We need the outer side plate of a silent timing chain, 32.4 million a year. One on each face holds a pair of pins, sets the stack's width and keeps the chain on its sprockets.

Take the midpoint between the pin centres as datum, with the chain's back upward. The pins are 2.42 mm in diameter, 6.35 mm apart, and must neither turn nor work out. Sprocket teeth run just inside, their tips 0.60 mm below the datum.

The toothed plates alongside slide on rails. Their backs stand 2.87 mm up at the middle, 2.76 mm at 3 mm out; stay below them. Their mid-section starts 0.30 mm below the datum; this plate should stretch much as they do.

The next side plate is 12.7 mm along and tilts up to 31° toward the teeth. Expect 259 N, repeated, in hot oil. Plate and pin end share 2.2 mm of width.

Grip comes from holes of 2.40 mm, 0.02 mm tight on the pins and exactly 6.35 mm apart. They are shaved in the die, because a torn bore would not hold a fit that small. The plate is C45 strip, 0.76 mm thick, hardened to about 50 HRC. 

The lower edge has no gap for a sprocket tooth. It is slightly hollow and lies 3.77 mm below the datum at the middle, overlapping the tooth by about 3.2 mm.

Such a deep plate would be too stiff beside the toothed ones. A round-bottomed notch in the back cuts the middle section to 5.11 mm and puts its centre 1.22 mm below the pull, so the plate bends a little as it stretches. It still gives less than its neighbours.

The two ears beside the notch stop at 2.70 mm, under the running backs. The ends slope at 30° to make room for the next plate's tilt.

The model, in CadQuery:

```python
"""Guide plate."""

from math import cos, radians, sin
import cadquery as cq

PITCH = 6.35
GUIDE_T = 0.76
GUIDE_HOLE = 2.4  # 0.02 tight on the pin
FLANK_ANGLE = 30
FLANK = 2.4  # from a pin's centre to the outer flank
NOSE_Y, NOSE_R = 0.5, 0.8
SHOULDER_X, SHOULDER_R = 4.3, 3
TIP_R = 0.7
EAR_X, EAR_Y, EAR_R = 2.2, 2.7, 1.6
NOTCH_Y, NOTCH_R = 0.9, 1.5
SKIRT_Y = -4.2
HOLLOW_Y, HOLLOW_R = -3.5, 14


def flank_x(y):
    """Where the outer flank lies at height y."""
    angle = radians(FLANK_ANGLE)
    return PITCH / 2 + (FLANK + y * sin(angle)) / cos(angle)


def mirrored(half):
    """A whole outline of corners (x, y, radius) from its right half."""
    return half + [(-x, y, r) for x, y, r in half[-2:0:-1]]


GUIDE_HOLES = [(-PITCH / 2, 0), (PITCH / 2, 0)]
GUIDE_OUTLINE = mirrored([
    (0, HOLLOW_Y, HOLLOW_R),
    (flank_x(SKIRT_Y), SKIRT_Y, TIP_R),
    (flank_x(NOSE_Y), NOSE_Y, NOSE_R),
    (SHOULDER_X, EAR_Y, SHOULDER_R),
    (EAR_X, EAR_Y, EAR_R),
    (0, NOTCH_Y, NOTCH_R),
])
outline = GUIDE_OUTLINE
thickness = GUIDE_T
hole = GUIDE_HOLE
centres = GUIDE_HOLES

corners = [(x, y) for x, y, _ in outline]
sketch = cq.Sketch().polygon(corners + corners[:1])
for x, y, radius in outline:
    sketch = (
        sketch.reset()
        .vertices(cq.selectors.NearestToPointSelector((x, y, 0)))
        .fillet(radius)
    )
sketch = sketch.reset()

result = (
    cq.Workplane("XY")
    .placeSketch(sketch)
    .extrude(thickness)
    .faces(">Z")
    .workplane(origin=(0, 0, 0))
    .pushPoints(centres)
    .hole(hole)
)
```
